Design the worm that turns a rotary table's spindle. Distances are along its axis, from the wheel's middle; the gear side is positive.

**Wheel:** bronze, 72 teeth, module 2, 88 mm from axis to axis, throat radius 74.

**Bearings:** two angular-contact, 20 x 47 x 14, from -76 to -104; one ball bearing of the same size from 72 to 86.

**Drive gear:** bore 20, up to 139, on a 6 x 6 x 25 key from 108 to 133. An M20 x 1 locknut, 6 wide, closes each end.

**Duty:** 3.1 kN along the axis, 8.4 N m of torque, up to 1,600 rpm in oil. The wheel must not drive it back.

**Wear:** shifting the worm 5 mm towards the gear must take up about 0.1 mm of tooth play.

**Number:** 300 a year.

The wheel must not drive back, so the worm has one thread on a 16 mm pitch radius: atan(2 / 32) = 3.6 degrees of lead, below the friction angle of oiled bronze on steel at rest, about 6 degrees. At 1,600 rpm the thread slides at 2.7 m/s, and the oil film brings that angle down to about 2 degrees. The wheel can then drive a running worm on, so the servo must brake it to a stop before the thread holds.

For wear, the two flanks have leads of 6.223 and 6.343 mm. The thread thins towards the gear by 0.12 mm a turn, or 0.019 per millimetre, so a 5 mm shift brings thicker thread into mesh and takes up about 0.1 mm.

Full thread is 48 mm long. That is the chord over which its 18 mm tip radius dips into the 74 mm throat: 2 x √(74² - 70²). Beyond it the thread tapers away over 12 mm to a 26 mm neck, leaving no feather edge. The necks end in shoulders for the bearings.

It is turned from 31CrMoV9 and nitrided, which gives a hard flank with little distortion on a slim shaft 257 mm long. Reliefs at the shoulders let the journals be ground.

CAD program (build123d, mm):

```python
"""Worm."""

from math import acos, cos, hypot, pi, radians, tan
from build123d import *

MODULE = 2
WORM_R = 16
WORM_L = 48
RUN_OUT = WORM_L / 2 + 12
LEAD = pi * MODULE
LEAD_STEP = 0.06
FLANKS = [(way, LEAD + way * LEAD_STEP, acos(cos(radians(20)) * LEAD / (LEAD + way * LEAD_STEP))) for way in (-1, 1)]
NECK_R = 13
JOURNAL_R = 10
SEAT_W = 14
THRUST_Y = -76
FLOAT_Y = 72
NUT_W = 6
NUT_Y = THRUST_Y - 2 * SEAT_W
GEAR_Y = 125
GEAR_W = 14
GEAR_END = GEAR_Y + GEAR_W
KEY = 6
KEY_L = 25
KEY_Y = (108, 130)
KEY_SEAT = 3.5


def relief(radius, shoulder, way=-1, depth=0.4, width=3):
    return radius - depth, radius + 1, *sorted((shoulder, shoulder + width * way))


def plain(radius, start, end, chamfer=0.5):
    return [(radius, start, chamfer), (radius, end, chamfer)]


WORM = [(JOURNAL_R, NUT_Y - NUT_W - 1, 1), (JOURNAL_R, THRUST_Y), (NECK_R, THRUST_Y, 0.5), (NECK_R, -RUN_OUT), (WORM_R + MODULE, -WORM_L / 2),
        (WORM_R + MODULE, WORM_L / 2), (NECK_R, RUN_OUT), (NECK_R, FLOAT_Y, 0.5), (JOURNAL_R, FLOAT_Y), (JOURNAL_R, GEAR_END + NUT_W + 1, 1)]
WORM_GROOVES = [relief(JOURNAL_R, NUT_Y, 1, 0.8), relief(JOURNAL_R, THRUST_Y), relief(JOURNAL_R, FLOAT_Y, 1), relief(JOURNAL_R, GEAR_END, -1, 0.8)]


def chamfered(outline):
    """The corners of a turned outline, with each chamfer as two of them."""
    points = []
    for k, (r, z, *size) in enumerate(outline):
        if not any(size):
            points.append((r, z))
            continue
        for near_r, near_z, *_ in (outline[k - 1] if k else outline[-1], outline[(k + 1) % len(outline)]):
            step = size[0] / hypot(near_r - r, near_z - z)
            points.append((r + (near_r - r) * step, z + (near_z - z) * step))
    return points


def section(outside, bore=None):
    bore = bore or [(0, outside[0][1]), (0, outside[-1][1])]
    return Face(Wire.make_polygon([(r, 0, z) for r, z in chamfered(outside + bore[::-1])]))


def band(r0, r1, z0, z1):
    return section(plain(r1, z0, z1, 0), plain(r0, z0, z1, 0))


def flank_at(flank, radius, turns):
    """Where a flank of the worm's groove lies, so many turns from the mesh."""
    way, lead, angle = flank
    return turns * lead + way * (LEAD / 4 + (radius - WORM_R) * tan(angle))


def worm_groove(turn):
    root, top = WORM_R - 1.25 * MODULE, WORM_R + MODULE + 0.3
    corners = [(FLANKS[0], root), (FLANKS[1], root), (FLANKS[1], top), (FLANKS[0], top)]
    rails = [Edge.make_helix(flank[1], flank[1], r, center=(0, 0, flank_at(flank, r, turn - 0.25))) for flank, r in corners]
    walls = [Face.make_surface_from_curves(rails[k - 1], rails[k]) for k in range(4)]
    return Solid(Shell(walls + [Face(Wire.make_polygon([rail @ end for rail in rails])) for end in (0, 1)])).fix()


with BuildPart() as worm:
    revolve(section(WORM), Axis.Z)
    revolve([band(*groove) for groove in WORM_GROOVES], Axis.Z, mode=Mode.SUBTRACT)
    for turn in range(-6, 6):
        add(worm_groove(turn), mode=Mode.SUBTRACT)
    with BuildSketch(Plane.YZ.offset(JOURNAL_R - KEY_SEAT)):
        with Locations((0, KEY_Y[0] + KEY_L / 2)):
            SlotOverall(KEY_L, KEY, rotation=90)
    extrude(amount=KEY, mode=Mode.SUBTRACT)

result = worm.part
```
